When the user of a pipette pump presses the emptying trigger, a finger must feel where gravity draining ends and powered blow-out begins. This part makes that step: about 3 N, at 3.4 mm of a 7 mm stroke, with no jamming on the way back.

Datum in mm: the trigger's axis, x rearward, y sideways. The trigger has a round plastic skirt, 18.6 across, with its rear end at x = 10.5 at rest and 17.5 when pressed. The housing offers a flat seat at y = -8.1, 7 wide, starting at x = 33, with a peg 1.85 across at x = 35 and a hole for a 1.8 screw at x = 39. The housing's wall is at about y = -14.5, and a valve barrel of radius 5.8 lies round the axis. Dry indoor air, daily use for years, 20,000 a year.

The part is a cantilever that the skirt pushes outward. Stainless 301 strip, 0.4 x 7 mm, is pierced, cropped and bent with no trimming of its edges.

From the seat the leaf runs forward flat to x = 18.2, then slopes outward at 10° for 3.8 mm and at 60° for 2.3 mm. The skirt meets the steep end at about 3.4 mm of travel, and that is the step. Beyond it, the edge rides on the gentle slope, so the force rises slowly and the trigger slides back freely.

At full stroke the leaf is bent 1.4 mm, 15.7 mm from its root. Stress there is 1.5 x 190,000 x 0.4 x 1.4 / 15.7², about 650 MPa, which hard-rolled 301 carries. Bends have an inside radius of 1.6 mm, four thicknesses, so the hard strip does not crack. Two 2 mm holes fit peg and screw. The 3 N is an estimate to be tested.

The part in build123d (millimetres):

```python
"""Detent leaf. x runs as in the brief, but y = 0 is the face of the seat, which is y = -8.1 from the trigger's axis."""

from build123d import *

SIDEWAYS = Rot(-90, 0, 0)  # turns a hole's axis from z to y, through the strip
LEAF_T = 0.4
LEAF_W = 7
LEAF_R = 1.6
LEAF_PEG = 35
LEAF_SCREW = 39
LEAF_END = 41.5
LEAF_KNEE, LEAF_RAMP, LEAF_STEP, LEAF_LEGS = 18.2, 10, 60, (3.8, 2.3)  # at half stroke the skirt meets the steep end: a step of 3 N
PIN_D = 2

knee = Vector(LEAF_KNEE, LEAF_T / 2)
apex = knee + Vector(-LEAF_LEGS[0], 0).rotate(Axis.Z, LEAF_RAMP)
with BuildPart() as leaf:
    with BuildLine() as middle:
        FilletPolyline((LEAF_END, knee.Y), knee, apex, apex + Vector(-LEAF_LEGS[1], 0).rotate(Axis.Z, LEAF_STEP), radius=LEAF_R + LEAF_T / 2)
    with BuildSketch(Plane.YZ.offset(LEAF_END)):
        Rectangle(LEAF_T, LEAF_W, align=(Align.MIN, Align.CENTER))
    sweep(path=middle.wire())
    with Locations([Pos(x, 0, 0) * SIDEWAYS for x in (LEAF_SCREW, LEAF_PEG)]):
        Hole(PIN_D / 2)

result = leaf.part
```
